Guide for the left front corner of a wafer cassette, 120 a year. Datum: the slot's centreline on the seat, at the clamp's middle; x outward, y toward the cassette, z up.

- Platform: 6.5 thick, slot 9.5 wide with a round end at y 37. The guide slides and is clamped from below by a 3 mm plate with two M3 x 8 screws at y ±7.75. The plate must pinch the platform.
- Cassette: side at x 26.5, front face at y 12. Catch it when 4 mm off, but leave the final locating to others, which need 0.3 mm of freedom. It must not rest on the guide.
- Wafers slide out past x 12.5, the lowest at z 14.5; keep 2.5 clear.
- A reversed cassette, its rail at x -18.5 to -13.5 and ending at y 3, must be held up at least 5 mm.
- Side pushes of 50 N. The platform ends at x 44.5, y -26.

One block does three jobs: a corner that catches, a low foot for the reversed cassette, and a tongue for the slot. I mill it from 6061-T6 bar in two set-ups, then tumble and anodise it.

The corner stands 1 mm off the cassette's side and front. It is upright for 6 mm, then flares 20 degrees up to z 17, which adds 4 mm, so it catches 5 mm. A ball cutter makes the flare. The raised part starts at x 17.5, 5 mm from the wafers.

The foot is 6 mm high and reaches inward to x -20, under the reversed cassette's rail. The lowest wafer passes 8.5 mm above it.

The tongue is 9.3 wide and 6 high, lower than the platform, so the clamp grips. Its round nose meets the slot's round end squarely. Where it runs under the cassette it is sunk 0.3 mm. M3 threads go 6.5 deep from the tongue's face and stay blind.

CAD program (CadQuery, mm):

```python
"""Left guide, drawn upside down: from the same datum, z runs down and x inward."""

import cadquery as cq

PLATFORM_T = 6.5
SLOT_W = 9.5
FRONT_SLOT_X = 62.5
CASSETTE_W = 178
CASSETTE_FRONT = -75
FRONT_GUIDE_Y = -87
CLAMP_PITCH = 15.5
TONGUE_W, TONGUE_H = SLOT_W - 0.2, PLATFORM_T - 0.5  # lower than the platform, so that the clamp pinches
FRONT_NOSE = 17
GUIDE_TAP, GUIDE_DRILL = 6.5, 8
LAND = 6
GUIDE_PLAY = 1
FRONT_HEEL, FRONT_TOE, FRONT_INNER, FRONT_OUTER, NOSE_SINK = -12, 24, -20, 34, 0.3
FRONT_H, FRONT_FLARE, FRONT_R = 17, 20, 2.2
CORNER_X, CORNER_Y = 17.5, 4  # the raised corners stand 160 apart, and the wafers pass between them
FRONT_CHEEK = CASSETTE_W / 2 + GUIDE_PLAY - FRONT_SLOT_X
FRONT_FACE = CASSETTE_FRONT - GUIDE_PLAY - FRONT_GUIDE_Y
CORE = {3: 2.5, 4: 3.3, 5: 4.2}
CLAMP_HOLES = [(0, -CLAMP_PITCH / 2), (0, CLAMP_PITCH / 2)]


def tongue_outline(heel, nose):
    """Its round end meets the slot's end squarely, and can't wedge there."""
    return cq.Workplane("XY").center(0, (heel + nose) / 2).slot2D(abs(nose - heel), TONGUE_W, 90)


def front_guide_outline(side, inner=FRONT_INNER, heel=FRONT_HEEL):
    corners = [(inner, heel), (FRONT_OUTER, heel), (FRONT_OUTER, FRONT_TOE), (FRONT_CHEEK, FRONT_TOE), (FRONT_CHEEK, FRONT_FACE), (inner, FRONT_FACE)]
    points = [(side * x, y) for x, y in corners]
    return cq.Sketch().polygon(points + points[:1]).vertices().fillet(FRONT_R)


side = -1

room = (
    cq.Sketch()
    .push([(-side * FRONT_SLOT_X, FRONT_FACE + FRONT_TOE / 2)])
    .rect(CASSETTE_W + 2 * GUIDE_PLAY, FRONT_TOE)
    .reset()
    .vertices()
    .fillet(FRONT_R)
)
room_plane = cq.Workplane("XY", origin=(0, 0, -LAND))

guide = (
    cq.Workplane("XY")
    .placeSketch(front_guide_outline(side))
    .extrude(-LAND)
    .union(cq.Workplane("XY").placeSketch(front_guide_outline(side, CORNER_X, CORNER_Y)).extrude(-FRONT_H))
    .union(tongue_outline(FRONT_HEEL, FRONT_NOSE).extrude(TONGUE_H))
    .cut(room_plane.placeSketch(room).extrude(LAND + NOSE_SINK))
    .cut(room_plane.placeSketch(room).extrude(LAND - FRONT_H, taper=-FRONT_FLARE))
)

result = (
    guide.copyWorkplane(cq.Workplane("XY", origin=(0, 0, TONGUE_H)))
    .pushPoints(CLAMP_HOLES)
    .cboreHole(CORE[3], 3, GUIDE_TAP, GUIDE_DRILL)
)
```
